- Closes the middle of a robot's wheel flange, so that rain and grit stay off the keyed motor shaft behind it. It is also the visible centre of the wheel.
- Datum: the flange's outer face, a flat ring 52 mm across.
- The aluminium flange has a 30.00 mm bore, 4 mm deep, with a 0.3 mm chamfer at its mouth.
- The motor shaft ends 4 mm below the face.
- The flange can be supported from behind on the bench.
- Weather: outdoors, −20 to 50 °C, with knocks from gravel.
- Four per robot, 600 a year.

A screwed cap would need threads and leave screw holes to seal. A pressed one needs neither, and the flange can be backed up while it goes in.

The plug is 30.07 mm in the 30.00 mm bore. Aluminium in aluminium, that squeeze gives roughly 57 MPa. On 2.8 mm of contact, with friction of 0.15, it holds with about 2 kN, far more than gravel can pull. Both parts expand alike, so heat does not loosen it. A 0.4 mm chamfer starts the plug straight. It is 3.5 mm long, which leaves 0.5 mm to the shaft's end.

The head is 46 mm across and 3 mm thick. It covers the joint and stays 3 mm inside the flange's edge. Its rim has a 1 mm chamfer. The cap is turned from 6061 bar, parted off and faced, and left bare.

CAD program (build123d, mm):

```python
"""Hub cap. The flange's outer face lies at z = 43, and z runs outward along the wheel's axle."""

from build123d import *

CAP_D = 46
CAP_Z = 43
CAP_SEAT = 30
HUB_CAP = [(0, 39.5), (CAP_SEAT + 0.07, 39.5, 0.4), (CAP_SEAT + 0.07, CAP_Z), (CAP_D, CAP_Z), (CAP_D, CAP_Z + 3, 1), (0, CAP_Z + 3)]


def outline(corners):
    """A polygon; a corner with a third number is rounded to that radius."""
    with BuildSketch() as shape:
        Polygon(*[c[:2] for c in corners], align=None)
        for x, y, radius in (c for c in corners if len(c) > 2):
            fillet(shape.vertices().sort_by_distance((x, y, 0))[0], radius)
    return shape.sketch


def half_section(profile):
    """The corners (radius, z) of a turned profile, with its chamfers."""
    points, corners = [Vector(p[0] / 2, p[1]) for p in profile], []
    for k, (point, given) in enumerate(zip(points, profile)):
        neighbours = (points[k - 1], points[(k + 1) % len(points)])
        corners += [point + (n - point).normalized() * given[2] for n in neighbours] if len(given) > 2 else [point]
    return [(c.X, c.Y) for c in corners]


def turned(profile, mode=Mode.ADD):
    revolve(Plane.XZ * outline(half_section(profile)), Axis.Z, mode=mode)


with BuildPart() as cap:
    turned(HUB_CAP)

result = cap.part
```
